A player tightens each drum clamp of a tom holder by hand with this part, and backs it off a turn or two to aim the drum.

It runs on an M8 × 1.25 steel bolt that cannot turn and stands 15.7 mm above the washer when the clamp is just seated; up to half a turn more locks it. The washer is 16 mm across. The casting beside it rises up to 4 mm above the washer's face, from about 15 mm out, and fingers must pass over it.

The bolt must reach 2 kN of pull, and the hand gives no more than 4 N m. The bolt's end should not scratch anyone. It sits in full view on stage and meets sweaty hands. There are two on each holder, so 40,000 a year.

Bare fingers have to reach 3.4 N m, the torque for 2 kN in an M8 bolt at 0.21 × 8 mm × 2 kN. Two wings spanning 39 mm let them push about 32 mm apart, which asks for 3.4 / 0.032 = 106 N on each.

The wings slope upward from the hub and are only about 7 mm deep at the tips, so fingers pass well above the casting beside them. They taper from about 7.5 mm thick at the hub to 4 mm, with rounded top edges.

I die-cast it in zinc with a cored hole, then tap and chrome it. Zinc threads need length, so 18 mm are tapped, and nearly two diameters engage the bolt.

The body is 24.5 mm high, so the bolt's end stays about 8 mm below the top. A 9 mm relief above the thread gives the tap a clean finish. The hub is 15 mm across at the foot and sits within the washer.

The model, in OpenSCAD:

```openscad
// Wing nut.

$fn = 96;

DRAFT = 1.5;
EDGE = 0.8;
BOLT_D = 8;
NUT_H = 24;
NUT_D = 16;
NUT_THREAD = 18;
WING_SPAN = 39;
WING_ROOT = 10;
WING_TIP = 4;
WING_H = 6;
TIP_R = 1.5;

// A round post, r1 at the foot and r2 at the top, with its top edge rounded.
module post(r1, r2, h, edge) {
    lean = atan((r2 - r1) / h);
    inset = edge * (1 + sin(lean)) / cos(lean);
    steps = 24;
    rotate_extrude()
        polygon(concat(
            [[0, 0], [r1, 0]],
            [for (i = [0:steps])
                let (a = -lean + (90 + lean) * i / steps)
                [r2 - inset + edge * cos(a), h - edge + edge * sin(a)]],
            [[0, h]]
        ));
}

module wings() {
    tip = WING_SPAN / 2;
    slope = atan((WING_ROOT - WING_TIP) / 2 / tip);

    // centres of the corner posts, TIP_R inside the plan
    root_y = WING_ROOT / 2 - TIP_R / cos(slope);
    tip_x = tip - TIP_R;
    tip_y = root_y - tip_x * tan(slope);

    intersection() {
        hull()
            for (x = [-tip_x, 0, tip_x], side = [-1, 1])
                translate([x, side * (x == 0 ? root_y : tip_y), 0])
                    post(TIP_R - NUT_H * tan(DRAFT), TIP_R, NUT_H, EDGE);

        // side profile of the wings, its low point inside the hub
        rotate([90, 0, 0])
            linear_extrude(2 * NUT_D, center = true)
                polygon([
                    [tip + 1, NUT_H + 1], [tip + 1, NUT_H - WING_H], [0, 1],
                    [-tip - 1, NUT_H - WING_H], [-tip - 1, NUT_H + 1]
                ]);
    }
}

module wing_nut_blank() {
    wings();
    // hub
    post(NUT_D / 2 - 0.5, NUT_D / 2, NUT_H + 0.5, EDGE + 0.5);
}

module thread_relief() {
    translate([0, 0, NUT_THREAD])
        cylinder(h = NUT_H - NUT_THREAD + 1, r1 = BOLT_D / 2 + 0.5, r2 = BOLT_D / 2 + 0.8);
}

module bore() {
    translate([0, 0, -1])
        cylinder(h = NUT_H + 3, d = BOLT_D);
}

difference() {
    wing_nut_blank();
    bore();
    thread_relief();
}
```
